We need the servo's upper housing, which also mounts it. Take z from the servo's base, x from its middle; sizes in mm. It meets the middle case at z 17.8, outline 23.0 x 9.0, and rests there on a frame with two 1.6 screws 28.4 apart. Four 1 mm thread-forming screws at x ±10.55, y ±3.55 reach up to z 20.65.

It holds the tops of three pins on y 0: 0.8 at x -7.03, top z 25.55; 1.0 at x -2.83 and 1.83, tops z 25.3. Teeth push the second toward +x and the third toward -x; the third also takes 45 N across. Pin positions scatter 0.1 against this part. At x 6.9 sits a 5 x 8 x 2 bearing from z 23.2, loaded with 76 N, with a 4.9 spline passing out.

The gears turn inside. On the first pin the second gear reaches z 24.6. On the second pin the third gear's wheel is 6.7 across from z 23.2 to 24.6, with a recess 2.8 wide and 1.6 deep in its top. On the third pin the fourth gear's wheel is 7.3 across and ends at z 18.8, and its pinion at z 23.1. Under the bearing the output gear is 7.9 across from z 18.95 to 23.1. Two lips of the middle case locate this part: 2.4 long at x -2.83, outer faces 7.8 apart, tops z 18.4. Its two stop blocks, x 3.7 to 5.9 and out to y ±3.9, reach z 18.8. Leave a flat for a 6 x 7.6 label. 60,000 a year, damp air.

Three round sockets would not meet three pins that scatter by 0.1 mm. Only the first is round, at 0.81 mm. The other two are slots, 1.01 mm wide and 0.1 mm longer along the row, with the spare length on the side the teeth push away from. The pins then stand against a fixed end, and across the row they are held as closely as in a round hole.

It is moulded in PA6, which takes thread-forming screws in 0.85 mm pilots. The tabs are 1.7 mm thick and 31.7 mm over both, with 1.8 mm holes.

The shoulder slopes down at 12.5 degrees toward the motor end. The first pin would stand out of that slope, so a raised pad of 6.6 x 7.9 mm covers it with 0.35 mm of roof and gives the label its flat. The bearing's seat is 7.98 mm, with 0.1 mm of end play and a step that clears the inner ring.

CAD program (FreeCAD, mm):

```python
"""Top case."""

import math
import FreeCAD as App
import Part
from FreeCAD import Vector

LENGTH, WIDTH, CORNER_R, EDGE_R = 23.17, 9.17, 0.6, 0.2
LOWER_SEAM, UPPER_SEAM, TOP = 7.65, 17.8, 25.6
DRAFT, END_DRAFT, PAD_DRAFT = 0.5, 1, 2
TAB_SPAN, TAB_T, TAB_EDGE_R, TAB_HOLE_D, TAB_HOLE_PITCH = 31.7, 1.7, 0.15, 1.8, 28.4
SLOPE_X, SLOPE_ANGLE = -2.9, 12.5
PAD_X, PAD_L, PAD_W, PAD_TOP, PAD_BEVEL, PAD_EDGE_R = -2.95, 6.6, 7.9, 26.0, 27, 0.1
PIP_L, PIP_W, PIP_H = 0.8, 1.4, 0.3
PLATE_X, PLATE_L, PLATE_W, PLATE_H, PLATE_R = 4.55, 12.7, 8.0, 0.25, 0.3
RING_D, RING_H, SHAFT_HOLE_D = 6.7, 0.2, 5.2
WALL = 0.85
INNER_WALL = 0.7
LIP_L = 2.4
LIP_Y = 3.9
LIP_PLAY = 0.03
LEAD_IN, SEAT_LEAD_IN, PIN_LEAD_IN = 0.15, 0.3, 0.1
PUSH_FIT = 0.02
PIN_FIT = 0.01
SLIP_FIT = 0.1
SCREW_X = 10.55
SCREW_Y = 3.55
HEAD_H = 0.65
SCREW_HOLE_D, PILOT_D, PILOT_DEPTH, POST_R = 1.1, 0.85, 3.6, 1.05
NOTCH_WALL = 0.45  # the bottom cover's floor over its screw heads, on which the motor stands
OUTPUT_X = 6.9
STOP_X = 3.7
STAGES = [
    # module, pinion's teeth, wheel's teeth, pinion's shift in modules, backlash, face width
    (0.2, 9, 21, 0.3, 0.03, 0.6),
    (0.2, 9, 33, 0.3, 0.03, 0.8),
    (0.2, 10, 32, 0.25, 0.03, 1.4),
    (0.3, 8, 23, 0.3, 0.025, 2.3),
    (0.35, 8, 21, 0.2, 0.02, 4.15),
]
ADDENDUM = 0.95
WHEEL_GAP = 0.15
TIP_GAP = 0.1
THRUST_GAP = 0.05
END_PLAY = 0.1
HUB_RECESS_H = 1.6
CENTRES = [module * (pinion + wheel) / 2 for module, pinion, wheel, *_ in STAGES]
FACES = [face for *_, face in STAGES]
MOTOR_L = 12
STEP_Z = HEAD_H + NOTCH_WALL
MOTOR_Z = STEP_Z + THRUST_GAP
DECK_Z = MOTOR_Z + MOTOR_L
PLATFORM_X = 3.1
PIN_C_X = OUTPUT_X - CENTRES[4]
PIN_B_X = PIN_C_X - CENTRES[3]
PIN_A_X = PIN_B_X - CENTRES[2]
SHORT_PIN_D, SHORT_PIN_L, LONG_PIN_D, LONG_PIN_L = 0.8, 9.8, 1.0, 11.8
PIN_BOSS_D, SOCKET_FLOOR, PIN_B_SEAT = 2.5, 0.35, 1.15
LONG_PIN_Z, SHORT_PIN_Z = DECK_Z + SOCKET_FLOOR, 15.75
PINS = [(PIN_A_X, SHORT_PIN_Z, SHORT_PIN_D, SHORT_PIN_L), *[(x, LONG_PIN_Z, LONG_PIN_D, LONG_PIN_L) for x in (PIN_B_X, PIN_C_X)]]
SOCKET_SLOT = 0.1
FIRST_Z = LONG_PIN_Z + PIN_B_SEAT + THRUST_GAP
SECOND_Z = FIRST_Z + FACES[0] + WHEEL_GAP + THRUST_GAP
FOURTH_Z = SECOND_Z + FACES[1] + WHEEL_GAP + THRUST_GAP
OUTPUT_Z = FOURTH_Z + FACES[3] + WHEEL_GAP
THIRD_Z = OUTPUT_Z + FACES[4] + END_PLAY
TRAIN_TOP = THIRD_Z + FACES[2]
UPPER_BEARING = (5, 8, 2)
CAGE_STEP = 0.15
UPPER_BEARING_Z = THIRD_Z
UP = Vector(0, 0, 1)
SCREWS = [(sx * SCREW_X, sy * SCREW_Y) for sx in (1, -1) for sy in (-1, 1)]


def lean(height, angle=DRAFT):
    """How far a drafted wall moves over that height."""
    return height * math.tan(math.radians(angle))


SEAM_L, SEAM_W = (size - 2 * lean(UPPER_SEAM - LOWER_SEAM) for size in (LENGTH, WIDTH))


def tip_radius(stage):
    """Of that stage's wheel."""
    module, _, teeth, shift, *_ = STAGES[stage]
    return module * (teeth / 2 + ADDENDUM - shift)


def across(*points):
    """A prism along y, from a profile of (x, z) points."""
    corners = [Vector(x, -WIDTH, z) for x, z in points]
    return Part.Face(Part.makePolygon(corners + corners[:1])).extrude(Vector(0, 2 * WIDTH, 0))


def along(*points):
    """A prism along x, from a profile of (y, z) points."""
    corners = [Vector(-LENGTH, y, z) for y, z in points]
    return Part.Face(Part.makePolygon(corners + corners[:1])).extrude(Vector(2 * LENGTH, 0, 0))


def rectangle(length, width, radius, x, z):
    """A rectangle's wire, centred on (x, 0), its corners rounded if it has a radius."""
    signs = [(1, 1), (-1, 1), (-1, -1), (1, -1)]
    dx, dy = length / 2 - radius, width / 2 - radius
    centres = [Vector(x + sx * dx, sy * dy, z) for sx, sy in signs]
    if not radius:
        return Part.makePolygon(centres + centres[:1])
    arcs = [Part.makeCircle(radius, c, UP, 90 * i, 90 * i + 90) for i, c in enumerate(centres)]
    edges = []
    for i, arc in enumerate(arcs):
        start = arc.valueAt(arc.LastParameter)
        following = arcs[(i + 1) % 4]
        end = following.valueAt(following.FirstParameter)
        edges += [arc, Part.LineSegment(start, end).toShape()]
    return Part.Wire(edges)


def drafted_block(length, width, radius, x, z, height, angle=DRAFT):
    """A block that narrows upward from that rectangle."""
    inset = lean(height, angle)
    foot = rectangle(length, width, radius, x, z)
    head = rectangle(length - 2 * inset, width - 2 * inset, radius - inset if radius else 0, x, z + height)
    return Part.makeLoft([foot, head], True, True)


def socket_outline(width, slot, x, z):
    """A pin's socket: round, or longer along x by slot."""
    r = width / 2
    if not slot:
        return Part.Wire([Part.makeCircle(r, Vector(x, 0, z), UP)])
    left, right = x - slot / 2, x + slot / 2
    return Part.Wire([
        Part.makeCircle(r, Vector(right, 0, z), UP, -90, 90),
        Part.LineSegment(Vector(right, r, z), Vector(left, r, z)).toShape(),
        Part.makeCircle(r, Vector(left, 0, z), UP, 90, 270),
        Part.LineSegment(Vector(left, -r, z), Vector(right, -r, z)).toShape(),
    ])


def room(length, width, wall, mouth, end):
    """The inside of a case part of that outer size, drafted from its mouth, with a screw post in each corner."""
    depth = end - mouth
    inside = drafted_block(length - 2 * wall, width - 2 * wall, 0, 0, mouth, depth)
    for x, y in SCREWS:
        post = Part.makeCone(POST_R, POST_R + lean(depth), depth, Vector(x, y, mouth))
        # The seam of each post lies in the wall
        inside = inside.cut(post.rotated(Vector(x, y, 0), UP, 0 if x > 0 else 180))
    return inside


height, ceiling = TOP - UPPER_SEAM, TOP - WALL
half_l, half_w = SEAM_L / 2, SEAM_W / 2
top_l, top_w = half_l - lean(height, END_DRAFT), half_w - lean(height)
shoulder = TOP - lean(top_l + SLOPE_X, SLOPE_ANGLE)
seat_r, boss_r = (UPPER_BEARING[1] - PUSH_FIT) / 2, PIN_BOSS_D / 2
# Where the boss of each pin ends, over its gear
mouth_a, mouth_b = TRAIN_TOP + END_PLAY, TRAIN_TOP - HUB_RECESS_H + END_PLAY

# Body, its shoulder falling toward the motor end
case = across((-half_l, UPPER_SEAM), (half_l, UPPER_SEAM), (top_l, TOP), (SLOPE_X, TOP), (-top_l, shoulder))
case = case.common(along((-half_w, UPPER_SEAM), (half_w, UPPER_SEAM), (top_w, TOP), (-top_w, TOP)))
case = case.makeFillet(CORNER_R, [e for e in case.Edges if e.BoundBox.ZLength > height / 2])
case = case.makeFillet(EDGE_R, [e for e in case.Edges if e.BoundBox.ZMin > UPPER_SEAM + TAB_T and abs(e.CenterOfMass.x - SLOPE_X) > EDGE_R])

# Mounting tabs, their upper edges blended
tabs = drafted_block(TAB_SPAN, SEAM_W, CORNER_R, 0, UPPER_SEAM, TAB_T)
tabs = tabs.makeFillet(TAB_EDGE_R, [e for e in tabs.Edges if e.BoundBox.ZMin > UPPER_SEAM + TAB_T / 2])
case = case.fuse(tabs).removeSplitter()
for x in (TAB_HOLE_PITCH / 2, -TAB_HOLE_PITCH / 2):
    case = case.cut(Part.makeCylinder(TAB_HOLE_D / 2, TAB_T, Vector(x, 0, UPPER_SEAM)))

# Raised pad with its bevelled end
rise, pad_end = PAD_TOP - shoulder, PAD_X - PAD_L
flare = lean(rise, PAD_DRAFT)
pad = across((pad_end - lean(rise, PAD_BEVEL), shoulder), (PAD_X + flare, shoulder), (PAD_X, PAD_TOP), (pad_end, PAD_TOP))
pad = pad.common(along((-PAD_W / 2 - flare, shoulder), (PAD_W / 2 + flare, shoulder), (PAD_W / 2, PAD_TOP), (-PAD_W / 2, PAD_TOP)))
pad = pad.makeFillet(PAD_EDGE_R, [e for e in pad.Edges if e.CenterOfMass.z > shoulder + EDGE_R])
case = case.fuse(pad).removeSplitter()

# Pip at the pad's foot, low plate, and the ring round the shaft
pip = drafted_block(2 * PIP_L, PIP_W, EDGE_R, PAD_X, TOP - EDGE_R, PIP_H + EDGE_R - PAD_EDGE_R / 2, PAD_DRAFT)
case = case.fuse(pip).removeSplitter()
plate = drafted_block(PLATE_L, PLATE_W, PLATE_R, PLATE_X, TOP, PLATE_H, PAD_DRAFT)
case = case.fuse(plate).removeSplitter()
ring = Part.makeCone(RING_D / 2, RING_D / 2 - lean(RING_H, PAD_BEVEL), RING_H, Vector(OUTPUT_X, 0, TOP + PLATE_H))
case = case.fuse(ring).removeSplitter()

# Gear room, which leaves a boss for the bearing and a rib to pin C, and rises inside the pad
gear_room = room(SEAM_L, SEAM_W, WALL, UPPER_SEAM, TOP)
gear_room = gear_room.common(across((-top_l, UPPER_SEAM), (half_l, UPPER_SEAM), (half_l, ceiling), (SLOPE_X, ceiling), (-top_l, shoulder - WALL)))
boss_h = TOP - UPPER_BEARING_Z
bearing_boss = Part.makeCone(seat_r + INNER_WALL - lean(boss_h), seat_r + INNER_WALL, boss_h, Vector(OUTPUT_X, 0, UPPER_BEARING_Z))
end_block = Part.makeBox(LENGTH, WIDTH, boss_h, Vector(OUTPUT_X, -WIDTH / 2, UPPER_BEARING_Z))
rib_w, rib_l = PIN_BOSS_D + EDGE_R, 2 * (PLATFORM_X - PIN_C_X)
rib = Part.makeLoft([
    socket_outline(rib_w - 2 * lean(boss_h), rib_l, PLATFORM_X, UPPER_BEARING_Z),
    socket_outline(rib_w, rib_l, PLATFORM_X, TOP),
], True, True)
gear_room = gear_room.cut(end_block).cut(bearing_boss).cut(rib).removeSplitter()
case = case.cut(gear_room)
case = case.cut(drafted_block(PAD_L - WALL, PAD_W - 2 * WALL, 0, PAD_X - PAD_L / 2, shoulder - 2 * WALL, PAD_TOP - shoulder + WALL))
case = case.removeSplitter()

# Boss of pin A, relief for the third gear's wheel, and the boss of pin B, which reaches into that wheel
case = case.fuse(Part.makeCone(boss_r, boss_r + lean(TOP - mouth_a), TOP - PIP_H - mouth_a, Vector(PIN_A_X, 0, mouth_a))).removeSplitter()
case = case.cut(Part.makeCylinder(tip_radius(2) + TIP_GAP, ceiling - THIRD_Z, Vector(PIN_B_X, 0, THIRD_Z))).removeSplitter()
case = case.fuse(Part.makeCone(boss_r, boss_r + lean(TOP - mouth_b), TOP - PIP_H - mouth_b, Vector(PIN_B_X, 0, mouth_b))).removeSplitter()

# Relief for the fourth wheel, and pockets for the middle case's lips and stop blocks
relief_h, pocket_y = OUTPUT_Z + END_PLAY - UPPER_SEAM, LIP_Y + LIP_PLAY
pocket_l = LIP_L + 2 * LIP_PLAY
case = case.cut(Part.makeCylinder(tip_radius(3) + WHEEL_GAP, relief_h, Vector(PIN_C_X, 0, UPPER_SEAM)))
case = case.cut(Part.makeBox(pocket_l, 2 * pocket_y, relief_h, Vector(PIN_B_X - pocket_l / 2, -pocket_y, UPPER_SEAM)))
case = case.cut(Part.makeBox(OUTPUT_X - STOP_X, 2 * pocket_y, relief_h, Vector(STOP_X - SLIP_FIT, -pocket_y, UPPER_SEAM)))
case = case.removeSplitter()

# Relief for the output gear, the bearing's seat with end play and a step over its inner ring, and the shaft's opening
mouth_r, seat_h = tip_radius(4) + TIP_GAP, UPPER_BEARING[2] + END_PLAY
gear_h = UPPER_BEARING_Z - UPPER_SEAM
seat = Vector(OUTPUT_X, 0, UPPER_BEARING_Z)
relief = Part.makeCone(mouth_r + lean(gear_h), mouth_r, gear_h, Vector(OUTPUT_X, 0, UPPER_SEAM))
case = case.cut(relief.rotated(seat, UP, 180))  # its seam in the open room
case = case.cut(Part.makeCone(mouth_r, seat_r, SEAT_LEAD_IN, seat))
case = case.cut(Part.makeCylinder(seat_r, seat_h, seat))
case = case.cut(Part.makeCylinder(RING_D / 2 - LEAD_IN, seat_h + CAGE_STEP, seat))
case = case.cut(Part.makeCylinder(SHAFT_HOLE_D / 2, height, seat))
case = case.removeSplitter()

# A round socket for pin A and slotted ones for B and C, whose loaded ends hold the pins upright, each with a lead-in, and the screws' pilot holes
for (x, foot, diameter, length), mouth, way in zip(PINS, (mouth_a, mouth_b, UPPER_BEARING_Z), (0, -1, 1)):
    socket_x, slot = x + way * SOCKET_SLOT / 2, abs(way) * SOCKET_SLOT
    socket = Part.Face(socket_outline(diameter + PIN_FIT, slot, socket_x, mouth))
    case = case.cut(socket.extrude(Vector(0, 0, foot + length + END_PLAY - mouth)))
    case = case.cut(Part.makeLoft([
        socket_outline(diameter + PIN_FIT + 2 * PIN_LEAD_IN, slot, socket_x, mouth),
        socket_outline(diameter + PIN_FIT, slot, socket_x, mouth + PIN_LEAD_IN),
    ], True, True))
for x, y in SCREWS:
    case = case.cut(Part.makeCylinder(PILOT_D / 2, PILOT_DEPTH, Vector(x, y, UPPER_SEAM)))
    case = case.cut(Part.makeCone(SCREW_HOLE_D / 2, PILOT_D / 2, SEAT_LEAD_IN, Vector(x, y, UPPER_SEAM)))

result = case.removeSplitter()
Part.show(result)
```
